At both ends of a transformer's 480 V winding, something must fill the 12 mm between the last turns and the end of the coil, where blocks press with 600 N each, and keep the live edge away from the 90 V winding inside. The winding is a ring with its inner face on a rectangle of 151 x 246 mm (34 mm corners) and its outer face on 191 x 306 mm (54 mm corners), and cooling ducts that lie 133 to 143 mm from the axis at front and rear must stay open. At the lower end a 9 x 4.25 mm wire comes straight down from the innermost layer at the front right corner, 50 mm right and 124 mm forward of the axis; temperatures reach 165 °C, and 1,800 are needed a year.

The collar repeats the winding's plan, ducts included, so air passes through it unhindered and the blocks' pressure goes straight down into the turns. It is built up from aramid edge strip, wound in beside each layer as the coil grows. This needs no tool, fits whatever thickness the layers come out at, and stands 165 °C.

With its 12 mm of height, a spark has to creep up the collar and across before it can reach the inner winding, instead of jumping from edge to edge.

A notch 14 mm wide lets the start wire through, with 2.5 mm to spare on each side. It cuts 6 mm into the inner strip, which is 10 mm thick there, so the strip stays in one piece round the corner. Both ends get the same notched collar, although only the lower one has a wire to pass, so there is one pattern to make.

The part in build123d (millimetres):

```python
"""Primary collar. Edge strip, wound in beside the layers and notched for the start lead."""

from build123d import *

LEG_W = 85
STACK = 138
COLLAR_H = 12
DUCT = 10
DUCT_END = 1.5
TUBE_T = 2
BARRIER_T = 1
WEDGE_T = 3
TUBE_PLAY, TUBE_CORNER = 2, 3
SECONDARY_BUILD = 18
PRIMARY_BUILD = 20
TUBE_IN = (LEG_W / 2 + TUBE_PLAY, STACK / 2 + WEDGE_T)
COIL_FLAT = TUBE_IN[0] - TUBE_CORNER
TUBE_OUT = (TUBE_IN[0] + TUBE_T, TUBE_IN[1] + TUBE_T)
SECONDARY_IN = (TUBE_OUT[0], TUBE_OUT[1] + DUCT)
SECONDARY_OUT = (SECONDARY_IN[0] + SECONDARY_BUILD, SECONDARY_IN[1] + SECONDARY_BUILD + DUCT)
BARRIER_IN = (SECONDARY_OUT[0] + DUCT, SECONDARY_OUT[1] + DUCT)
PRIMARY_IN = (BARRIER_IN[0] + BARRIER_T, BARRIER_IN[1] + BARRIER_T)
PRIMARY_OUT = (PRIMARY_IN[0] + PRIMARY_BUILD, PRIMARY_IN[1] + PRIMARY_BUILD + DUCT)
START_TURN = 14
START_NOTCH = (14, 12, 2)


def coil_ring(inner, outer):
    """Plan of the room between two contours of the coil."""
    with BuildSketch() as plan:
        RectangleRounded(2 * outer[0], 2 * outer[1], outer[0] - COIL_FLAT)
        RectangleRounded(2 * inner[0], 2 * inner[1], inner[0] - COIL_FLAT, mode=Mode.SUBTRACT)
    return plan.sketch


def end_ducts(inner, outer):
    """The contours inside and outside the ducts that lie halfway through a winding's build."""
    a, b = (inner[0] + outer[0]) / 2, (inner[1] + outer[1] - DUCT) / 2
    return (a, b), (a, b + DUCT)


def winding_plan(inner, outer):
    """Plan of a winding with one duct at each end."""
    under, over = end_ducts(inner, outer)
    with BuildSketch() as ducts:
        add(coil_ring(under, over))
        Rectangle(2 * (over[0] - DUCT_END), 2 * outer[1], mode=Mode.INTERSECT)
    with BuildSketch() as plan:
        add(coil_ring(inner, outer))
        add(ducts.sketch, mode=Mode.SUBTRACT)
    return plan.sketch


def primary_start():
    """Where the first turn leaves the inner layer, on the coil's front right corner; -y points away from the coil."""
    radius = PRIMARY_IN[0] - COIL_FLAT
    return Pos(COIL_FLAT, radius - PRIMARY_IN[1]) * Rot(0, 0, START_TURN) * Pos(0, -radius)


with BuildPart() as collar:
    extrude(winding_plan(PRIMARY_IN, PRIMARY_OUT), COLLAR_H)
    with BuildSketch():
        with Locations(primary_start()):
            RectangleRounded(*START_NOTCH)
    extrude(amount=COLLAR_H, mode=Mode.SUBTRACT)

result = collar.part
```
